Every toy robot comes with five darts, so 500,000 of these soft tips are needed a year. The tip must stick to smooth surfaces, cushion the hit at about 6 m/s, and never come off in a child's hand. It sits on a polypropylene shaft, 4 mm thick. From the shaft's shoulder a stub runs forward: 2.2 mm across for 2 mm, then a barb of 3.2 mm that tapers to 2.4 mm at 4 mm. The dart weighs about 1 g. Loaded darts stand side by side 13.3 mm apart, and their tips must not touch. Suction can pull with about 7 N when the dart is plucked from a window.

A separate tip could be pulled off, so this one is moulded straight over the shaft. TPE flows round the barb and can bond to polypropylene. The barb's step has 4.2 mm² of face, so 7 N of suction loads it with under 2 MPa even without any bond. A child can pull much harder, and a loose tip is small enough to choke on; toy safety tests pull with up to 90 N. On the step alone that would be 21 MPa, more than soft TPE bears, so the barb can't hold the tip by itself. Bonded over all 49 mm² of stub and shoulder, the joint sees 1.8 MPa on average. Just past the stub's end the whole pull runs through 24 mm² of rubber, which makes 3.8 MPa. The TPE must therefore be a grade made for moulding onto polypropylene, with a tensile strength of at least 6 MPa, and moulded darts must pass a 90 N pull before any are sold.

The lip is 10 mm across, which leaves 3.3 mm between neighbouring tips. The hollow behind it is 3 mm deep and thins toward a rim 0.4 mm wide, so the lip flattens and seals on impact.

Two millimetres of rubber lie between the end of the hard stub and the floor of the hollow; they keep the stub from striking through. The root is 5.2 mm across, which leaves at least 1 mm of rubber round the barb. The whole cup is 9 mm long. It widens toward the lip, and the mould parts there, so the outside and the hollow both release along the axis.

The part in FreeCAD (millimetres):

```python
"""Dart cup. z = 0 is the shaft's shoulder."""

import math
import FreeCAD as App
import Part
from FreeCAD import Vector

CUP_D, CUP_LENGTH = 10, 9

r = CUP_D / 2

# The rounded corner inside the cup
rim, spot, flat = Vector(r - 0.4, 0, CUP_LENGTH), Vector(2, 0, 6.2), Vector(0.3, 0, 6)  # a cone ends in a small flat
radius = 2
into = (spot - rim).normalize()
out = (flat - spot).normalize()
bend = into.getAngle(out)
reach = radius * math.tan(bend / 2)
start = spot - into * reach
middle = spot + (out - into).normalize() * (radius / math.cos(bend / 2) - radius)
end = spot + out * reach

outline = Part.makePolygon([
    end,
    flat,
    Vector(0, 0, 6),
    # The cup is moulded over the end of the shaft
    Vector(0, 0, 4),
    Vector(1.2, 0, 4),
    Vector(1.6, 0, 2),
    Vector(1.1, 0, 2),
    Vector(1.1, 0, 0),
    # Outside
    Vector(2.6, 0, 0),
    Vector(2.8, 0, 5),
    Vector(r, 0, CUP_LENGTH - 0.7),
    Vector(r, 0, CUP_LENGTH),
    rim,
    start,
])
profile = Part.Wire([Part.Arc(start, middle, end).toShape()] + outline.Edges)

result = Part.Face(profile).revolve(Vector(0, 0, 0), Vector(0, 0, 1), 360)
Part.show(result)
```
